- Job: cover a freezer box of 81 tubes, let staff see the caps, and go on in only one of four directions.
- Datum: the base's ledge, on the box's centre line. The ledge is 133 mm square outside, with R6.5 front corners and 5.5 mm back chamfers.
- Rim inside the ledge: 7.5 mm high, 129.6 mm square at its foot, narrowing 1° a side. Front corners are R3.8 with no lead-in. The back corners are chamfered, their flats 88.2 mm from the centre.
- Vials reach 22.5 mm above the ledge, and caps reach 63.5 mm out from the centre.
- Room: 27.5 mm above the ledge, in a bay 135 mm square.
- Load: 25 N from stacked boxes, through a standing rim 123.6 mm inside and 130.6 mm outside.
- Lifts with under 5 N, in gloves.
- Meets -196 °C, 121 °C steam and 70% ethanol.
- 20,000 needed a year.

Clear PC lets the caps be seen and stands steam and deep cold. It is moulded with a wall of 1.5 mm, about 1.1 mm at the front corners, and gated at the centre. The gate sits on a small pip in a well 0.3 mm deep.

The ceiling is 24 mm above the ledge, 1.5 mm over the tallest vial. The skirt is 130 mm wide inside, so it slides over the rim with 0.2 mm a side, and its outside is flush with the base. Both drafts are 1°, so with the lid down the play is the same over the rim's height.

The inside corners key the lid: R4 in front, 5 mm chamfers at the back. Turned wrongly, a chamfer overlaps a round rim corner by at least 0.6 mm. The 0.3 mm lead-in at the mouth runs out before the chamfers, so the faces that meet are flat and pressing does not ramp the lid home.

Nothing latches. About 53 g of weight holds it, or 0.52 N.

The model, in FreeCAD:

```python
"""Lid."""

import math

import FreeCAD as App
import Part
from FreeCAD import Vector

BOX_W = 133
BOX_H = 53
CORNER_R = 6.5  # the two front corners
KEY = 5.5  # chamfer of the two back corners, which keys the lid
KEY_R = 3  # blends at the ends of that chamfer
LEDGE_Z = 27.5
DRAFT = 1
LEAD_ANGLE = 30
LID_H = BOX_H - LEDGE_Z
LID_WALL = 1.5
FIT_R, FIT_KEY = 4, 5  # corners where lid and rim meet; turned wrongly, a chamfer overlaps a round corner by 0.6 beyond all play and lead-in
LID_LEAD = 0.3  # lead-in of the lid on the rim; the faces that meet when it is turned wrongly have none
LID_EDGE_R, LID_INNER_R = 2, 0.75
WELL_D, WELL_DEPTH, PIP_D = 4.6, 0.3, 1.8  # gate well at the centre, and the gate's pip in it
FIT_W = BOX_W - 2 * LID_WALL


def outline(width=BOX_W, corner_r=CORNER_R, key=KEY, inset=0):
    """A plan of the box: round corners in front, keying chamfers at the back."""
    h = width / 2 - inset
    k = key - (2 - math.sqrt(2)) * inset  # the chamfer moves in by the inset too
    front_r, back_r = corner_r - inset, KEY_R - inset
    corners = [
        (Vector(-h, -h, 0), front_r),
        (Vector(h, -h, 0), front_r),
        (Vector(h, h - k, 0), back_r),
        (Vector(h - k, h, 0), back_r),
        (Vector(-h + k, h, 0), back_r),
        (Vector(-h, h - k, 0), back_r),
    ]
    arcs = []
    for i, (p, r) in enumerate(corners):
        to_last = (corners[i - 1][0] - p).normalize()
        to_next = (corners[(i + 1) % len(corners)][0] - p).normalize()
        half = to_last.getAngle(to_next) / 2
        inward = (to_last + to_next).normalize()
        start = p + to_last * (r / math.tan(half))
        middle = p + inward * (r / math.sin(half) - r)
        end = p + to_next * (r / math.tan(half))
        arcs.append((start, middle, end))
    edges = []
    for i, (start, middle, end) in enumerate(arcs):
        edges.append(Part.Arc(start, middle, end).toShape())
        edges.append(Part.LineSegment(end, arcs[(i + 1) % len(arcs)][0]).toShape())
    return Part.Wire(edges)


def tapered(height, taper, *plan):
    """A solid on the outline of these sizes, which narrows upwards by the taper angle."""
    inset = height * math.tan(math.radians(taper))
    top = outline(*plan, inset=inset).translated(Vector(0, 0, height))
    return Part.makeLoft([outline(*plan), top], True, True)


def round_top(solid, height, radius):
    """Fillet the edges around the top face at this height."""
    return solid.makeFillet(radius, [e for e in solid.Edges if e.CenterOfMass.z > height - 0.01])


def dimple(d, depth):
    """The ball that sinks a dimple of this width and depth into the plane z = 0."""
    r = (d * d / 4 + depth * depth) / (2 * depth)
    return Part.makeSphere(r, Vector(0, 0, r - depth))


lid = round_top(tapered(LID_H, DRAFT, BOX_W, CORNER_R, KEY), LID_H, LID_EDGE_R)
cavity_h = LID_H - LID_WALL
cavity = round_top(tapered(cavity_h, DRAFT, FIT_W, FIT_R, FIT_KEY), cavity_h, LID_INNER_R)
lid = lid.cut(cavity)

# Lead-in at the mouth, which runs out before the two chamfers
lead_in = tapered(2 * LID_LEAD, LEAD_ANGLE, FIT_W + 2 * LID_LEAD, FIT_R + LID_LEAD, FIT_KEY + 3 * LID_LEAD)
lid = lid.cut(lead_in)

# Gate well
lid = lid.cut(dimple(WELL_D, WELL_DEPTH).translated(Vector(0, 0, LID_H)))
# The pip is rooted in the wall below the well
pip = Part.makeCylinder(PIP_D / 2, 2 * WELL_DEPTH, Vector(0, 0, LID_H - 2 * WELL_DEPTH))
lid = lid.fuse(pip)

result = lid
Part.show(result)
```
